This earthed frame carries 0.9 kg of parts in a mains fan controller (600 a year, cleanroom air), under an inverted-U cover 227 mm wide, 88.5 high and 278 long inside. From the cover's centre at floor level, cover screws enter at y -128.5 and 118.5, from above at x ±75.5 and from the sides at z 8; cover inserts at y ±116.5, 12.5 deep at x ±46 and ±96 and 18 deep from the sides at z 19.5 and 68, must pass when lowered; the floor holds, at x/y, boards 10 up (21/51.5, 101/51.5, 21/106.5, 101/106.5, 42/-49, -103/-49, 42/28, -103/28, -22/28), heat sink (14/-63.4, -60/-63.4), transformer (80/-88, 80/-28) and earth studs for the inlet, the two fans and the cover (-42/60, 0/60, -21/60, -95/-102), and has three leads tied down to it. A baffle over the mains terminals hangs from two countersunk M3 screws at x/y -84/118.5 and -8/118.5, their heads flush under the cover. The wall at y 128.5 takes, at x/z, 28.5x20.5 inlet -78/24, 12.4 fuse holder -85/58, 22.4x30.4 switch -57/58, 9.4x26.4 outlets -2/54, -25/54, 10.4 potentiometer 38/60, 8.2 lamps 30/34, 46/34, 8.4 ports 70/64, 90/64, D-sub 80/17.9.

Nearly everything mounts on a floor or an end wall, so I fold one sheet into both and leave the sides open for assembly. The sheet is 1.5 mm aluminium 5052-H32, turret punched, folded six times and powder coated with the earth points masked.

The end walls turn in at the top as 16 mm flanges, which take the upper cover screws. Low side flanges, 13 mm high, take the side screws. At 226.2 mm wide the chassis has 0.4 mm a side in the cover for coats and fold scatter.

The front flange ends at y -122.5, outside the cover's inserts. The rear flange starts at y 112.5 and would catch them, so it has notches 10 mm deep: 12 mm wide at x ±46, and open to the flange's ends at x ±96. Slots relieve the corners where folds meet.

Standoffs, nuts and studs press into punched holes, which saves loose hardware. Three bridges, 20 x 4 mm, are lanced up from the floor for cable ties.

The model, in CadQuery:

```python
"""Chassis."""

import cadquery as cq

SIDES = (-1, 1)
UP = (True, True, False)
WIDTH, LENGTH, HEIGHT = 230, 278, 90
T, BEND_R = 1.5, 1.5
FOLD = T + BEND_R
FRONT_Y = -LENGTH / 2 + 0.5
BACK_Y = LENGTH / 2 - 10.5  # the connector wall stands back under the cover
CHASSIS_W, CHASSIS_H = WIDTH - 2 * T - 0.8, HEIGHT - T  # room for four coats and the folds' scatter
WALL_W, WALL_FOOT_W, WALL_FOOT_H, EAR_H, EAR_R = 225, 223, 3.5, 87, 2.5
FLANGE_W, RELIEF_Z = 214, 84
TOP_FLANGE, SIDE_FLANGE, RELIEF_X, NOTCH_W, NOTCH_D = 16, 13, 108.5, 12, 10
SLOT_W = 2.3
SIDE_SLOT = 20
CLINCH_M3 = (3, 4.2, 6.3, 1.5)
HEAD_D = 6
HEAD_HOLE = 4
M3_CLEAR = 3.4
STUD_D = 4
SCREW_YS = (FRONT_Y + 10, BACK_Y - 10)
TOP_SCREWS = [(s * 75.5, y) for y in SCREW_YS for s in SIDES]
SIDE_SCREWS = [(y, 8) for y in SCREW_YS]
MOUNT_XS = (-96, -46, 46, 96)
NOTCHES = [(x, BACK_Y - TOP_FLANGE) for x in (-FLANGE_W / 2, *MOUNT_XS, FLANGE_W / 2)]
EARTH_STUDS = [(-42, 60), (0, 60), (-21, 60), (-95, -102)]  # inlet, fan 1, fan 2, cover strap
BRIDGE_L, BRIDGE_W, BRIDGE_H = 20, 4, 3.5
BRIDGES = {"Primary": (66, -14, 90), "Secondary": (94, 0, 90), "Cover strap": (-55, -102, 0)}
BAFFLE_AT = (MOUNT_XS[1], 89)
BAFFLE_SCREWS = [(BAFFLE_AT[0] + s * 38, SCREW_YS[1]) for s in SIDES]
INLET_AT, INLET_CUT, INLET_SCREWS = (-78, 24), (28.5, 20.5), 40
FUSE_AT = (-85, 58)
FUSE_HOLE = 12.4
FUSE_FLAT = 5.6
SWITCH_AT = (-57, 58)
SWITCH_CUT = (22.4, 30.4)
OUTLETS_AT = [(-2, 54), (-25, 54)]
OUTLET_CUT = (9.4, 26.4)
POT_AT = (38, 60)
POT_HOLE = 10.4
POT_PEG = 10
PEG_HOLE = 3.2
POT_TURN = 270
TICKS, TICK = (12, 90 - POT_TURN / 2, POT_TURN, 11), (3, 0.6)
LAMPS_AT = [(30, 34), (46, 34)]
LAMP_HOLE = 8.2
PORTS_AT, PORT_HOLE = [(70, 64), (90, 64)], 8.4
DSUB_CUT, JACK_SLOT, DSUB_SCREWS, DSUB_RISE, D_ANGLE, D_R = (20.5, 11), (M3_CLEAR + 1, M3_CLEAR), 25, 6.3, 80, 2.5
PCB_T = 1.6
STANDOFF_D = 5.4
STANDOFF_H = 10
POWER_AT = (47, -69)
POWER_HOLES = [(x, y) for x in (20, 97) for y in (5, 150)] + [(97, 69)]
TRIACS = [(15, 45), (15, 95)]
TRIAC_BACK = 5.9
CONTROL = (90, 80)
CONTROL_AT = (16, BACK_Y - T - 0.5 - CONTROL[1])
CONTROL_HOLES = [(x, y) for x in (5, 85) for y in (5, 60)]
DSUB_AT = (64, CONTROL[1] + 0.5)
SINK_FEET = [(-3.5, s * 37) for s in SIDES]
TRIAC_SPAN = TRIACS[1][1] - TRIACS[0][1]
SINK_ON_BOARD = (TRIACS[0][0] - TRIAC_BACK, TRIACS[0][1] + TRIAC_SPAN / 2)
TRANSFORMER_AT = (80, -58)
TRANSFORMER_FEET = 60


def on_power(x, y):
    """A place on the power board, which lies a quarter turn round."""
    return POWER_AT[0] - y, POWER_AT[1] + x


def folded(plane, origin, width, height, depth):
    """A sheet folded round a rectangle, reaching depth to both sides of the plane."""
    outer = cq.Sketch().rect(width, height).vertices().fillet(FOLD)
    inner = cq.Sketch().rect(width - 2 * T, height - 2 * T).vertices().fillet(BEND_R)
    core = cq.Workplane(plane, origin=origin).placeSketch(inner).extrude(depth, both=True)
    return cq.Workplane(plane, origin=origin).placeSketch(outer).extrude(depth, both=True).cut(core)


STANDOFFS = [(CONTROL_AT[0] + x, CONTROL_AT[1] + y) for x, y in CONTROL_HOLES] + [on_power(*p) for p in POWER_HOLES]
SINK_SCREWS = [on_power(SINK_ON_BOARD[0] + x, SINK_ON_BOARD[1] + y) for x, y in SINK_FEET]
TRANSFORMER_STUDS = [(TRANSFORMER_AT[0], TRANSFORMER_AT[1] + s * TRANSFORMER_FEET / 2) for s in SIDES]
INLET_NUTS = [(INLET_AT[0] + s * INLET_SCREWS / 2, INLET_AT[1]) for s in SIDES]
DATA_AT = (CONTROL_AT[0] + DSUB_AT[0], STANDOFF_H + PCB_T + DSUB_RISE)
JACKSCREWS = [(DATA_AT[0] + s * DSUB_SCREWS / 2, DATA_AT[1]) for s in SIDES]
WALL_HOLES = {CLINCH_M3[1]: INLET_NUTS, POT_HOLE: [POT_AT], PEG_HOLE: [(POT_AT[0], POT_AT[1] - POT_PEG)],
              LAMP_HOLE: LAMPS_AT, PORT_HOLE: PORTS_AT}

span, middle = BACK_Y - FRONT_Y, (BACK_Y + FRONT_Y) / 2

# floor, end walls and top flanges
outline = (
    cq.Workplane().box(WALL_W, 2 * LENGTH, RELIEF_Z, centered=UP)
    .union(cq.Workplane().box(FLANGE_W, 2 * LENGTH, CHASSIS_H, centered=UP))
)
chassis = (
    folded("YZ", (0, middle, CHASSIS_H / 2), span, CHASSIS_H, WALL_FOOT_W / 2)
    .cut(cq.Workplane(origin=(0, middle, CHASSIS_H)).box(WIDTH, span - 2 * TOP_FLANGE, 2 * FOLD))
    .intersect(outline)
)

# ears
for y in (FRONT_Y + T, BACK_Y):
    ears = (
        cq.Workplane("XZ", origin=(0, y, WALL_FOOT_H))
        .box(WALL_W, EAR_H - WALL_FOOT_H, T, centered=(True, False, False))
        .edges("|Y and >Z").fillet(EAR_R)
        .cut(cq.Workplane().box(FLANGE_W, 2 * LENGTH, 2 * HEIGHT))
    )
    chassis = chassis.union(ears)

# bend reliefs
reliefs = (
    cq.Workplane("XZ")
    .pushPoints([(s * (FLANGE_W + SLOT_W) / 2, RELIEF_Z + SIDE_SLOT / 2) for s in SIDES])
    .slot2D(SIDE_SLOT, SLOT_W, 90)
    .extrude(LENGTH, both=True)
)
chassis = chassis.cut(reliefs)

# the floor gives way to a channel with the side flanges
channel = (
    folded("XZ", (0, middle, SIDE_FLANGE), CHASSIS_W, 2 * SIDE_FLANGE, span / 2 - FOLD)
    .intersect(cq.Workplane().box(WIDTH, 2 * LENGTH, SIDE_FLANGE, centered=UP))
)
chassis = (
    chassis
    .cut(cq.Workplane(origin=(0, middle, 0)).box(WIDTH, span - 2 * FOLD, 2 * T))
    .union(channel)
    .copyWorkplane(cq.Workplane(origin=(0, middle, 0)))
    .rarray(2 * RELIEF_X + SIDE_SLOT, span - 2 * FOLD - T, 2, 2)
    .slot2D(SIDE_SLOT, T)
    .cutBlind(SIDE_FLANGE)
)

# the cover's mounting nuts and bushes pass here
chassis = chassis.cut(
    cq.Workplane(origin=(0, 0, CHASSIS_H)).pushPoints(NOTCHES).box(NOTCH_W, 2 * NOTCH_D, 2 * T)
)

# cover screws in the side flanges
chassis = chassis.cut(
    cq.Workplane("YZ").pushPoints(SIDE_SCREWS).circle(CLINCH_M3[1] / 2).extrude(WIDTH / 2, both=True)
)

# cover and baffle screws in the top flanges
chassis = (
    chassis.copyWorkplane(cq.Workplane(origin=(0, 0, CHASSIS_H)))
    .pushPoints(TOP_SCREWS).hole(CLINCH_M3[1], T)
    .pushPoints(BAFFLE_SCREWS).cskHole(HEAD_HOLE, HEAD_D, 90, T)
)

# holes in the floor
chassis = (
    chassis.copyWorkplane(cq.Workplane(origin=(0, 0, T)))
    .pushPoints(STANDOFFS).hole(STANDOFF_D, T)
    .pushPoints(EARTH_STUDS + TRANSFORMER_STUDS).hole(STUD_D, T)
    .copyWorkplane(cq.Workplane("YX"))  # seen from below
    .pushPoints([(y, x) for x, y in SINK_SCREWS]).cskHole(HEAD_HOLE, HEAD_D, 90, T)
)

# tie bridges
bridge = (
    cq.Workplane("XZ")
    .polyline([(-BRIDGE_L / 2, 0), (BRIDGE_L / 2, 0),
               (BRIDGE_L / 2 - BRIDGE_H, BRIDGE_H), (-BRIDGE_L / 2 + BRIDGE_H, BRIDGE_H)])
    .close()
    .extrude(BRIDGE_W / 2, both=True)
)
for x, y, turn in BRIDGES.values():
    turned = bridge.rotate((0, 0, 0), (0, 0, 1), turn)
    chassis = chassis.union(turned.translate((x, y, T))).cut(turned.translate((x, y, 0)))

# connector wall
dsub = cq.Sketch().trapezoid(*DSUB_CUT, D_ANGLE, angle=180).vertices().fillet(D_R)
chassis = chassis.cut(
    cq.Workplane("XZ", origin=(DATA_AT[0], BACK_Y, DATA_AT[1])).placeSketch(dsub).extrude(T)
)
flat_x = ((FUSE_HOLE / 2) ** 2 - FUSE_FLAT ** 2) ** 0.5
chassis = chassis.cut(
    cq.Workplane("XZ", origin=(FUSE_AT[0], BACK_Y, FUSE_AT[1]))
    .moveTo(-flat_x, FUSE_FLAT)
    .threePointArc((0, -FUSE_HOLE / 2), (flat_x, FUSE_FLAT))
    .close()
    .extrude(T)
)
chassis = (
    chassis.copyWorkplane(cq.Workplane("XZ", origin=(0, BACK_Y, 0)))
    .pushPoints(JACKSCREWS).slot2D(*JACK_SLOT, 90).cutBlind(T)
    .pushPoints([INLET_AT]).rect(*INLET_CUT).cutBlind(T)
    .pushPoints([SWITCH_AT]).rect(*SWITCH_CUT).cutBlind(T)
    .pushPoints(OUTLETS_AT).rect(*OUTLET_CUT).cutBlind(T)
)
for d, places in WALL_HOLES.items():
    chassis = chassis.pushPoints(places).circle(d / 2).cutBlind(T)

# setpoint scale, 0 to 25 Pa
chassis = chassis.cut(
    cq.Workplane("XZ", origin=(POT_AT[0], BACK_Y, POT_AT[1])).polarArray(*TICKS).rect(*TICK).extrude(0.2)
)

result = chassis
```
